Each end of a fabric dust band, 292 mm wide and 1 mm thick, lies on a flat steel bracket and has to be gripped there across its whole width. The band is pulled with about 100 N and must be easy to retension.

Measure from the band's centre line. The bracket has two rows of three M4 threads across the band, at -120, 0 and 120 mm; each end of the band uses one row. The band has slots there, 4.5 mm wide and 12.5 mm long overall, running along its length. At one end of the band, the bracket's edge is 22 mm on one side of the row, and a moving slide comes within 17 mm on the other. At the band's other end the bracket stops 10 mm beyond the row. There is 20 mm of free height above the band. Two per machine make 200 a year.

Screw heads alone would sink into the fabric and pull through its slots, so a stiff strip has to spread their grip. I cut it from 2 mm S235 on the laser and paint it black; no bending or machining is needed.

It is 292 mm long, the band's full width, so the corners can't curl up. At 20 mm wide it covers the 12.5 mm slots with almost 4 mm to spare at each end when the screws are centred in them. It leaves 7 mm to the passing slide at one end and lies flush with the bracket's edge at the other. Corners are rounded to 2 mm so they don't cut the cloth.

Three 4.5 mm round holes match the bracket's threads. The adjustment stays in the band's slots: loosen three screws, pull the cloth, tighten again. The 100 N pull is only 33 N of friction per screw.

The model, in build123d:

```python
"""Band strip."""

from build123d import *

UP = (0, 0, 1)
CUT = Mode.SUBTRACT
CLEAR = {3: 3.4, 4: 4.5, 5: 5.5, 6: 6.6, 8: 9, 10: 11}
BAND_HALF = 146
BAND_STRIP = (20, 2)


def frame(origin, z=UP, x=None):
    return Location(Plane(origin, x_dir=x, z_dir=z))


def seats(base, normal, points):
    """Where screws bear: z points out of the face."""
    return [base * frame(p, normal) for p in points]


HERE = Location()
STRIP_SCREWS = seats(HERE, UP, [(x, 0, BAND_STRIP[1]) for x in (-120, 0, 120)])


def outline(points, radius=0):
    """A closed outline; a third number is that corner's radius."""
    with BuildSketch() as sketch:
        Polygon(*[p[:2] for p in points], align=None)
        for p in points:
            if r := (p[2] if len(p) > 2 else radius):
                fillet(sketch.vertices().sort_by_distance((p[0], p[1], 0))[0], r)
    return sketch.sketch


def oblong(x, y, radius=0):
    return outline([(x[0], y[0]), (x[1], y[0]), (x[1], y[1]), (x[0], y[1])], radius)


def span(half):
    return -half, half


def prism(sketch, ends, plane=Plane.XY, mode=Mode.ADD):
    extrude(plane.offset(ends[0]) * sketch, ends[1] - ends[0], dir=plane.z_dir, mode=mode)


def turned(profile, mode=Mode.ADD):
    """Revolves (radius, z) corners about z."""
    revolve(Plane.XZ * outline(profile), Axis.Z, mode=mode)


def holes(at, profile):
    with BuildPart() as cutter:
        turned([(0, profile[0][1]), *profile] + ([(0, profile[-1][1])] if profile[-1][0] else []))
    with Locations(*at):
        add(cutter.part, mode=CUT)


def through(at, d, depth, above=0):
    holes(at, [(d / 2, above), (d / 2, -depth)])


with BuildPart() as part:
    prism(oblong(span(BAND_HALF), span(BAND_STRIP[0] / 2), 2), (0, BAND_STRIP[1]))
    through(STRIP_SCREWS, CLEAR[4], BAND_STRIP[1])

result = part.part
```
